Job: the on/off key in the back of a monitor, worked by feel. Under it is a small push switch with a round stem, 3.5 mm in diameter. Measured along the stem from its tip, outward positive, the housing's inner face is at -0.55 mm and its outer face at +1.65. The hole in the housing is 12.8 mm wide. The switch's body begins at -4 mm. The stem travels 0.25 mm and returns by itself.

The key should lie about level with the housing, never jam in its hole, and not fall out if it comes loose from the stem. A finger may press it with 20 N. The housing is painted, and the key should match. One per monitor, 40,000 a year.

The key is a round cap that presses onto the stem. Its bore is 3.6, and three pointed ribs along it (90° crests) reach in to a 3.42 circle. They grip the 3.5 stem over 2.5 of length, so there is no clip or glue. Only their tips crush, by 0.04: that is 0.6 mm² of ABS at some 80 MPa, so at a friction of 0.2 the key goes on with some 10 N. A plain 3.42 bore would be too tight: the closed hub, 8 wide, would squeeze the stem with about 21 MPa over 27 mm², and the key would take some 115 N to push on, all of it through a switch meant for a finger's 20.

The face ends 1.8 above the stem's tip, 0.15 proud of the housing, where a finger finds it. At 11.6 wide it has 0.6 of air all round, enough for paint and for a housing that sits slightly off centre. The upper edge is rounded by 0.7.

Behind the housing a flange, 14.4 wide, is larger than the hole, so a loose key stays inside. It sits 0.65 below the inner face and doesn't rub. Its underside is 1.5 above the switch's body, far more than the 0.25 of travel.

I mould it in ABS, which takes the same paint as the housing. A groove round the hub keeps the section from becoming one lump. The gate is on the flange, out of sight.

CAD program (CadQuery, mm):

```python
"""Power key."""

import cadquery as cq

KEY_HOLE = 12.8
STEM_D = 3.5


def cap(outline):
    """A round key cap, kept behind the cover by its flange; z = 0 is the tip of the switch's stem, on which it is pressed."""
    bore, crest = STEM_D + 0.1, STEM_D - 0.08  # the bore clears the stem; only the crests of three ribs grip it
    grip = [(4, -2.5), (bore / 2, -2.5), (bore / 2, 0)]
    ribs = (  # square bars sunk in the hub, each with a corner pointing inward
        cq.Workplane("XY")
        .workplane(offset=-2.5)
        .polarArray(crest / 2 + 0.4, 90, 360, 3)
        .polygon(4, 0.8)
        .extrude(3)
    )
    return (
        cq.Workplane("XZ")
        .polyline(grip + outline)
        .close()
        .revolve(360, (0, 0, 0), (0, 1, 0))
        .faces(">Z")
        .edges()
        .fillet(0.7)
        .union(ribs)
    )


r = KEY_HOLE / 2 - 0.6

result = cap([(0, 0), (0, 1.8), (r - 0.05, 1.8), (r, -1.2), (r + 1.4, -1.2), (r + 1.4, -2.5), (r - 0.8, -2.5), (r - 0.8, -1), (4, -1)])
```
